Five flat resistor grids in series stand as a stack on an aluminium mount in oil at 100 °C, and insulating bars must space them from each other and from the mount, in two rows 80 mm apart. Each grid is 2 mm thick and 88.5 mm wide, with 3 mm high ears that reach 48.25 mm from its centre line and lie 29.75 to 32.75 mm above and below its middle; the whole stack sees up to 1,500 V, and each switching step heats the grids within a tenth of a second, by about 120 K at full current and 250 K at 1.5 times full current, so they must be free to grow. M5 bolts, 50 mm long and 102 mm apart in each row, clamp the stack to the mount under conical washers of 11 mm; with 36 bars in a tap changer and 300 tap changers a year, that makes 10,800.

Hot grids, voltage and a lasting bolt clamp together call for a ceramic. Steatite doesn't creep under the bolts, and 10,800 a year pay for a pressing die. The bar has one plain profile with two holes along the pressing direction, so it is pressed and fired.

The bars bear on each other only at their ends, round the bolts. Between the ends a recess 90 wide and 2.4 deep takes the 2 mm grid with 0.4 to spare, more than the scatter of fired steatite and sheet together. The clamp force therefore never reaches the grid. Across its width the grid grows at most 88.5 × 250 × 14e-6 = 0.31 mm and has 1.5.

Under the recess 4.2 mm of steatite remain between grids, and between the first grid and the mount. The bar is 14 high, so its ends stand 0.25 mm from the grid's ears and stop the grid from sliding up or down. The 12 mm lands carry the 11 mm washers, and the recess has 0.5 radii in its corners.

The model, in CadQuery:

```python
"""Spacer bar. The bars bear on each other round their screws; a grid lies free in each recess. As fitted, y points up and z away from the mount."""

import cadquery as cq

ROOT_R = 0.5  # in the corners of the recess
GRID_T = 2
BAR_T = 4.2
BAR_H = 14
BAR_SCREWS = 102
BAR_RECESS = 90
GRID_ROOM = 0.4  # over a grid in its recess: more than fired steatite and the sheet scatter together
BAR_PITCH = BAR_T + GRID_T + GRID_ROOM

recess = (
    cq.Workplane("XY", origin=(0, 0, BAR_T))
    .box(BAR_RECESS, 2 * BAR_H, BAR_PITCH - BAR_T, centered=(True, True, False))
    .edges("|Y and <Z")
    .fillet(ROOT_R)
)

result = (
    cq.Workplane("XY")
    .box(BAR_SCREWS + 12, BAR_H, BAR_PITCH, centered=(True, True, False))
    .edges("|Z")
    .fillet(3)
    .faces(">Z")
    .workplane(origin=(0, 0, 0))
    .rarray(BAR_SCREWS, 1, 2, 1)
    .hole(6)
    .cut(recess)
)
```
